- Job: the centre piece of a union that joins two PFA tubes in line. It carries the liquid and backs both seals.
- Datum: the mid-length plane, on the axis. Both ends are alike.
- Tubes: 9.56 mm bore. Each end is widened to 13.5 mm inside over its last 10 to 12 mm, including a 40° taper back to the bore.
- Nuts: 3/4-20 UNEF. An empty nut must stop with its mouth, 19.7 mm inside and 26.4 mm outside, 4.6 mm from the datum. Its full thread then spans 9.4 to 23.6 mm. Its 40° seat narrows outward from 15.5 mm diameter at 31.8 mm to 13.1 mm, is rounded R0.5 into the tube hole, and must not touch the body.
- Loads: 13.1 bar up to 24 °C, falling to 6.9 bar at 93 °C, 5.2 bar at 121 °C and 3.45 bar at 150 °C; 400 N thrust from each nut, 885 N in overload, at friction 0.2. Held by an inch spanner.
- Acids, alkalis and pure water, 5 to 150 °C; wetted Ra 0.25 µm or better.
- 50,000 a year.

The liquid and 150 °C call for PFA, and the smooth wetted faces for injection moulding in polished tools.

Each nose is 13.5 mm across and 13.8 mm long, so the longest cuff ends 2.2 mm before the shoulder. Its 40° cone runs down to 10.2 mm, which puts the seal close to the bore. The tip lies 34.8 mm from the middle; with its 1.5 mm rounding it clears an empty nut's seat by 0.25 mm along the axis. The nose's section of 69 mm² carries 400 N at 5.8 MPa. At 885 N the thinner tip may take a set.

The tool parts across the hexagon, and a bush unscrews from each end. The bore widens from 9.5 to 9.7 mm so that the core pins release.

A solid hexagon would be 8.1 mm from bore to corner and could form voids. Six pockets in each end face core it, leaving the flats whole and a web to each corner.

The model, in CadQuery:

```python
"""Body."""

from math import cos, radians, tan
import cadquery as cq

DRAFT = 0.6  # on flats and pockets
THREAD_D = 19.05
LEAD_IN = 0.8  # chamfer at the start of each thread
FLARE_ANGLE = 40  # of the nose's tip and the nut's seat, from the axis; the flare lies between them
POCKET_R = 0.4
BODY_AF, BODY_HEX_L, BODY_EDGE_R = 22.2, 9.2, 0.4  # 7/8 in spanner
BODY_POCKET_DEPTH, BODY_RIM, BODY_WEB = 3.5, 0.9, 2.4  # coring against voids, under the nuts
NECK_L = 16.4
NOSE_D, NOSE_L, NOSE_ROOT_R = 13.5, 13.8, 0.8  # takes a 1/2 in flare
TIP_D, TIP_R = 10.2, 1.5  # the sealing cone starts close to the bore and is rounded into the nose
BORE_D, BORE_END_D = 9.5, 9.7  # in the middle and at the tips; continues the bore of 1/2 x 0.062 in tube
SEAT = BODY_HEX_L / 2
NECK_END = SEAT + NECK_L
TIP = NECK_END + NOSE_L
FLARE_TAPER = 2 * tan(radians(FLARE_ANGLE))
TIP_L = (NOSE_D - TIP_D) / FLARE_TAPER


def hexagon_pockets(across_flats, hub_d, rim, web):
    """Outline of the six pockets that lie round a hub in a hexagon's end face and leave a web to each corner."""
    return (
        cq.Sketch()
        .regularPolygon((across_flats / 2 - rim) / cos(radians(30)), 6, 30)
        .circle(hub_d / 2, mode="s")
        .rect(2 * across_flats, web, 0, mode="s")
        .rect(2 * across_flats, web, 60, mode="s")
        .rect(2 * across_flats, web, 120, mode="s")
        .reset()
        .vertices()
        .fillet(POCKET_R)
        .reset()
    )


nose_r, thread_r = NOSE_D / 2, THREAD_D / 2
root, crown = (nose_r, NECK_END), (nose_r, TIP - TIP_L)

# Half of the hexagon, with its pockets
body = (
    cq.Workplane("XY")
    .polygon(6, BODY_AF / cos(radians(30)))
    .extrude(SEAT, taper=DRAFT)
    .faces(">Z")
    .edges()
    .fillet(BODY_EDGE_R)
)
pockets = (
    cq.Workplane("XY", origin=(0, 0, SEAT))
    .placeSketch(hexagon_pockets(BODY_AF, THREAD_D, BODY_RIM, BODY_WEB))
    .extrude(-BODY_POCKET_DEPTH, taper=DRAFT)
)
body = body.cut(pockets)

# Threaded neck, nose and sealing cone
end = (
    cq.Sketch()
    .polygon([(0, SEAT), (thread_r, SEAT), (thread_r, NECK_END - LEAD_IN), (thread_r - LEAD_IN, NECK_END),
              root, crown, (TIP_D / 2, TIP), (0, TIP), (0, SEAT)])
    .vertices(cq.selectors.NearestToPointSelector((*root, 0)))
    .fillet(NOSE_ROOT_R)
    .reset()
    .vertices(cq.selectors.NearestToPointSelector((*crown, 0)))
    .fillet(TIP_R)
    .reset()
)
body = body.union(cq.Workplane("XZ").placeSketch(end).revolve(360, (0, 0, 0), (0, 1, 0)))

# Bore, and the other end
bore = cq.Workplane(obj=cq.Solid.makeCone(BORE_D / 2, BORE_END_D / 2, TIP))
body = body.cut(bore).mirror("XY", union=True)

result = body
```
